- Half of a flexible shaft coupling between a motor and a vacuum pump; the same piece has to serve on both shafts, face to face.
- Shafts: 24 mm, with parallel keys 8 mm wide whose tops stand 15 mm from the axis. Each key begins 3 mm from its shaft's end and is at least 22 mm long. The shaft ends are 17 mm apart and each ends flush with its hub's inner face.
- Between the hubs lies a rubber star, 14 mm thick and 53 mm across, with six legs 9.2 mm wide and a core of 33 mm diameter.
- On the motor's side a plastic fan fits over the hub: cup bore 55.3 mm, 18.5 mm deep, inside corner radius 1.25 mm, three M4 screws on a 20 mm radius.
- 7.3 N m at 1,440 rpm, started several times a day.
- The hub must not creep along its shaft.
- 4,800 needed a year.

Jaws, keyway and bore all run along one axis, so the hub can be pressed and sintered in steel almost finished. At 4,800 a year that saves milling the jaws. Only bore, chamfer and threads are machined, and the piece is blackened.

The body is 55 mm in diameter and 28 mm long. Three jaws, 14 mm high, stand outside a 17 mm radius. A second hub turned to face this one puts its jaws in the gaps, with a rubber leg between neighbours. In the 17 mm space the jaws keep 3 mm from the opposite face.

At a radius of 22 mm the torque is 332 N, or 111 N a jaw. Spread over about 119 mm² of rubber that is 0.9 MPa.

An M6 set screw presses on the key and stops the hub from creeping. The outer end has three M4 threads for the fan and a 2 mm long chamfer at 30°, which clears the radius in the cup.

The model, in FreeCAD:

```python
"""Hub."""

import FreeCAD as App
import Part
from FreeCAD import Vector
from math import cos, radians, sin, tan

UP = Vector(0, 1, 0)
DRILL_POINT = 0.3
LEAD_SLOPE = tan(radians(30))


def ring(radius, count):
    turns = [radians(360 * k / count) for k in range(count)]
    return [Vector(radius * cos(a), radius * sin(a), 0) for a in turns]


SHAFT_D = 24
KEY_W = 8
KEY_H = 7
KEY_FLOOR = 8
HUB_D = 55
HUB_L = 28
JAW_H = 14
JAW_ROOT = 17
LEG_W = 9
SET_SCREW_Z = 22
FAN_SCREWS = ring(20, 3)
HUB_LEAD = 2


def tapped_hole(d, depth, pitch):
    """A blind tapped hole, upwards from the origin; the tap drill runs on three pitches."""
    pilot, run_on = (d - pitch) / 2, 3 * pitch
    thread = Part.makeCylinder(d / 2, depth)
    drilled = Part.makeCylinder(pilot, run_on, Vector(0, 0, depth))
    point = Part.makeCone(pilot, 0, DRILL_POINT * 2 * pilot, Vector(0, 0, depth + run_on))
    return thread.multiFuse([drilled, point])


KEY_TOP = KEY_FLOOR + KEY_H


def jaw_spaces():
    """All that is cleared away between and inside the three jaws."""
    half_w = (HUB_D - LEG_W) * LEAD_SLOPE
    corners = [(0, LEG_W), (half_w, HUB_D), (-half_w, HUB_D), (0, LEG_W)]
    outline = Part.makePolygon([Vector(x, y, HUB_L) for x, y in corners])
    jaw = Part.Face(outline).extrude(Vector(0, 0, JAW_H))
    jaw = jaw.cut(Part.makeCylinder(JAW_ROOT, JAW_H, Vector(0, 0, HUB_L)))
    jaws = [jaw.rotated(Vector(0, 0, 0), Vector(0, 0, 1), a) for a in (0, 120, 240)]
    return Part.makeCylinder(HUB_D / 2 + 2, JAW_H, Vector(0, 0, HUB_L)).cut(jaws)


def keyway():
    width, top = KEY_W + 0.1, KEY_TOP + 0.3  # depth to DIN 6885; 0.1 mm wider than the key
    slot = Part.makeBox(width, top, HUB_L, Vector(-width / 2, 0, 0))
    corners = [e for e in slot.Edges if e.BoundBox.ZLength > HUB_L / 2 and e.CenterOfMass.y > top / 2]
    return slot.makeFillet(0.25, corners)


lead = Part.makeCone(HUB_D / 2 - LEAD_SLOPE * HUB_LEAD, HUB_D / 2, HUB_LEAD)
body = Part.makeCylinder(HUB_D / 2, HUB_L + JAW_H - HUB_LEAD, Vector(0, 0, HUB_LEAD))
part = lead.fuse(body)
part = part.cut(jaw_spaces())
part = part.cut(Part.makeCylinder(SHAFT_D / 2, HUB_L))
part = part.cut(keyway())

# Set screw
part = part.cut(Part.makeCylinder(6 / 2, HUB_D / 2, Vector(0, KEY_TOP, SET_SCREW_Z), UP))

# Fan screws
fan_screw = tapped_hole(4, 9, 0.7)
for place in FAN_SCREWS:
    part = part.cut(fan_screw.translated(place))

result = part
Part.show(result)
```
